- One of a pair that grips a table's stem, fore and aft, and passes on a cylinder's thrust.
- Datum: the carrier's middle and its flat top; x along the stroke, heights from that top.
- The stem is 45 mm wide, so its face stands at x = 22.5. Its underside is 1 mm above the carrier and its top 9.5 mm above. It crosses the carrier's full 33 mm width.
- The carrier has two M5 threads at x = 32.5, y = ±12.5, 8 mm deep. It ends at x = 58.5.
- Thrust is up to 386 N and reverses every stroke.
- No play is allowed along x, though lengths vary and parts aren't matched. The stem must stay free to shift up, down and across.
- Dusty machine air, -10 to +80 °C.
- Quantity: 6,000 a year.

Only a flat face may touch the stem, so that thrust passes and nothing else is held. The block is 6.5 mm high. Below its rounded top edge, its face overlaps the stem by about 5.1 mm over 33 mm: 386 / 168 = 2.3 MPa.

Play is removed at assembly. The two holes are 5.5 mm for M5 screws, so the block can slide up to 0.25 mm either way until it meets the stem, and is then tightened. At an assumed 5 kN of preload each and friction of 0.12, the screws hold 1,200 N, three times the thrust.

The side view is constant across the width. Each block is therefore a 33 mm slice of 6063-T6 profile, drilled, tumbled and anodised black. It is 36 mm long, reaching the carrier's end, where a 16 mm ramp falls to a 1.5 mm toe.

CAD program (CadQuery, mm):

```python
"""Drive block."""

import cadquery as cq

CLEAR = {3: 3.4, 4: 4.5, 5: 5.5}
DIE_R = 0.4  # least corner of an extrusion
CARRIER_L = 117
CARRIER_W = 33
CARRIER_TOP = 31
BLOCK_M = 5
BLOCK_SPAN = 65
BLOCK_ROWS = 25
BLOCK_H, BLOCK_TOE_H, BLOCK_RAMP_L = 6.5, 1.5, 16
STEM_W = 45
BLOCK_POINTS = [(x * BLOCK_SPAN / 2, y * BLOCK_ROWS / 2) for x in (-1, 1) for y in (-1, 1)]


def block_section():
    """(x, z): x from the carrier's middle, z from 31 mm below its flat top, so that top is at z = 31."""
    toe, top = CARRIER_L / 2, CARRIER_TOP + BLOCK_H
    return (
        cq.Workplane("XZ")
        .polyline([
            (STEM_W / 2, CARRIER_TOP),
            (toe, CARRIER_TOP),
            (toe, CARRIER_TOP + BLOCK_TOE_H),
            (toe - BLOCK_RAMP_L, top),
            (STEM_W / 2, top),
        ])
        .close()
    )


block = (
    block_section()
    .extrude(CARRIER_W / 2, both=True)
    .edges("|Y")
    .fillet(DIE_R)
    .faces(">Z")
    .workplane(origin=(0, 0, 0))
    .pushPoints([(x, y) for x, y in BLOCK_POINTS if x > 0])
    .hole(CLEAR[BLOCK_M])
)

result = block
```
